Twelve M12 screws clamp a robot's aluminium arm to its shoulder drive. They must be tightened far beyond what aluminium bears under a screw head. This part goes between heads and arm and spreads the force.

- Screws: on a 130 mm circle, in three groups of four, 20° apart within a group and 120° between groups.
- Each pulls with 59 kN. Its head bears on a ring of 16.6 mm outside diameter.
- Arm: cast aluminium that yields at 165 MPa, at the flat floor of a round well, 178 mm across and 34 mm deep.
- In the well's centre sits a grease plug with a 14 mm head, which must stay reachable.
- Indoors; the part is never moved after assembly.
- Quantity: 600 a year.

Two pressures settle this part. Under a head, 59 kN on the 73 mm² between 16.6 and 13.5 mm gives about 810 MPa. Mild steel would sink in, but plate sold quenched to 450 HB yields only at about 1200.

Below the disc the force has spread at about 45°. With 6 mm of thickness each circle grows to 28.6 mm. Less the hole and the overlap with its neighbours, some 430 mm² remain, which gives 140 MPa on aluminium that yields at 165. A 4 mm disc would leave about 320 mm² and 184 MPa.

One disc for all twelve screws needs no aligning of loose washers. It is 176 mm across, 1 mm clear of the well all round, and its 24 mm centre hole leaves the grease plug free. The laser cuts outline and holes in one go, so the hard plate needs no drilling.

CAD program (CadQuery, mm):

```python
"""J2 clamp disc."""

import math
import cadquery as cq


def polar(radius, angle):
    return radius * math.cos(math.radians(angle)), radius * math.sin(math.radians(angle))


def three_groups(count, circle, step):
    return [polar(circle / 2, 120 * g + step * (k - (count - 1) / 2)) for g in range(3) for k in range(count)]


CLEAR = {3: 3.4, 4: 4.5, 5: 5.5, 6: 6.6, 8: 9, 10: 11, 12: 13.5, 16: 18}
J2_OUT_CIRCLE = 130
J2_OUT_TAPS = three_groups(4, J2_OUT_CIRCLE, 20)
DISC_T = 6
LOWER_DISC = 176
DISC_HOLE = 24


result = (
    cq.Workplane("XY")
    .circle(LOWER_DISC / 2)
    .circle(DISC_HOLE / 2)
    .extrude(DISC_T)
    .faces(">Z")
    .workplane(origin=(0, 0, DISC_T))
    .pushPoints(J2_OUT_TAPS)
    .hole(CLEAR[12])
)
```
